A gas strut on a robot's shoulder hangs on a 25 mm pin that stands out from a cast ear. The strut's eye, about 50 mm across, has to stay 18 mm away from the ear's inner face, and this piece keeps it there. The eye swings through about 150° over the arm's full travel and may rub on the piece; the strut's 2,500 N goes into the pin, so only small side forces arrive. It must slide onto the pin by hand during assembly. 300 a year, for a dry hall.

A plain ring on the pin is enough: bore 25 mm, 18 mm long, so that it fills the distance from ear to eye. The pin is ground slightly under 25, and the ring slides on by hand.

The outside is my choice. At 34 mm the wall is 4.5 mm, which gives the eye a shoulder to run against all round the pin and stays well inside the eye's own 50 mm.

I turn it from C45 bar, since the eye may rub on its end, and blacken it. The outer edges have 0.5 mm chamfers, so that they don't scrape the casting's paint or the eye.

The model, in build123d:

```python
"""Strut spacer."""

import math
from build123d import *

STRUT_Y = -160
LEAD = 0.5
PITCH = {3: 0.5, 4: 0.7, 5: 0.8, 6: 1, 8: 1.25, 10: 1.5, 12: 1.75, 16: 2, 20: 1.5}  # M20 is the fine thread of panel fittings
REAMED = 0.2


def chamfered(profile):
    """The corners (r, z) of a turned profile whose points may carry a chamfer as a third number."""
    points = []
    for before, here, after in zip(profile[-1:] + profile[:-1], profile, profile[1:] + profile[:1]):
        for other in (before, after) if len(here) > 2 else ():
            share = here[2] / math.dist(here[:2], other[:2])
            points.append((here[0] + (other[0] - here[0]) * share, here[1] + (other[1] - here[1]) * share))
        points += [here] if len(here) == 2 else []
    return points


def spun(profile):
    return Solid.revolve(Face(Wire.make_polygon([(r, 0, z) for r, z in chamfered(profile)])), 360, Axis.Z)


def turn(profile, place=Location(), mode=Mode.ADD):
    add(spun(profile).moved(place), mode=mode)


def tube(inner, outer, z0, z1, edge=0):
    """The profile of a plain ring, by its diameters."""
    lead = (edge,) if edge else ()
    return [(inner / 2, z0), (outer / 2, z0, *lead), (outer / 2, z1, *lead), (inner / 2, z1)]


def stairs(steps, lead=0):
    """The profile of a stepped hole under z = 0."""
    profile, top = [(0, 0)], 0
    for across, deep in steps:
        profile += [(across / 2 + lead, 0), (across / 2, -lead)] if lead and not top else [(across / 2, -top)]
        profile.append((across / 2, -deep))
        top = deep
    return profile + [(0, -top)]


def drill(*patterns):
    for h in patterns:
        steps = [h.sink] * bool(h.sink[0]) + [(h.d, h.deep)]
        if h.kind == "tap" and not h.through:
            steps.append((h.d - PITCH[h.d], h.deep + 2 * PITCH[h.d]))
        if h.kind == "ream" and not h.through and not h.point:
            steps.append((h.d - REAMED, h.deep + 1))
        profile = stairs([(h.d, h.deep)], (h.sink[0] - h.d) / 2) if h.kind == "countersink" else stairs(steps)
        hole = spun([*profile[:-1], (0, profile[-1][1] - h.point * steps[-1][0])])
        add([hole.moved(h.place * Pos(*spot)) for spot in h.spots], mode=Mode.SUBTRACT)


def plain(profile, *patterns):
    """A turned piece with its holes."""
    with BuildPart() as piece:
        turn(profile)
        drill(*patterns)
    return piece.part


EAR_Y = (-219, -189)
PIN_D = 25
STRUT_EYE = 22
STRUT_SPACER = tube(PIN_D, 34, 0, STRUT_Y - STRUT_EYE / 2 - EAR_Y[1], LEAD)

result = plain(STRUT_SPACER)
```
